Two steel tubes of 38 mm outside diameter form the filling line of a recirculating chiller: the lower one stands on the cold fluid tank, the upper one hangs on the cabinet's rear panel. They lie on one axis at 45°, with 10 mm between their ends, and this part has to join them and take up what tank and panel are out of line; counted from the lower tube's end, foam leaves 38 mm of that tube free. Fluorinated fluid runs through while the tank is filled, nitrogen reaches 6 kPa at times, the tank works at −20 to 40 °C, and 400 pieces are needed a year.

The joint has to bend a little, stay supple in the cold and hold a very low pressure. A plain length of silicone hose does this, since silicone is still soft at −20 °C. It is cut to length, with no tooling.

The bore is 37.6, so it stretches by 0.4 over each tube and grips before anything is tightened. The length of 70 is the gap of 10 plus 30 on each tube. That leaves room for a hose clip 9 wide, set back from both the tube's end and the hose's end. It also stays within the 38 that the foam leaves free.

The wall is 4.2, for an outside diameter of 46. At 6 kPa it carries 0.006 x 37.6 / (2 x 4.2) = 0.03 MPa, so the pressure asks for no reinforcement.

The model, in OpenSCAD:

```openscad
// Filler hose.

$fn = 96;

eps = 0.01;
FILL_TUBE = [38, 1.5];
FILL_HOSE_L = 70;

function bore_of(tube) = tube[0] - 2 * tube[1];

// A sawn length of tube [diameter, wall].
module make_tube(tube, length) {
    difference() {
        cylinder(d = tube[0], h = length);
        translate([0, 0, -eps])
            cylinder(d = bore_of(tube), h = length + 2 * eps);
    }
}

make_tube([FILL_TUBE[0] + 8, 4.2], FILL_HOSE_L);
```
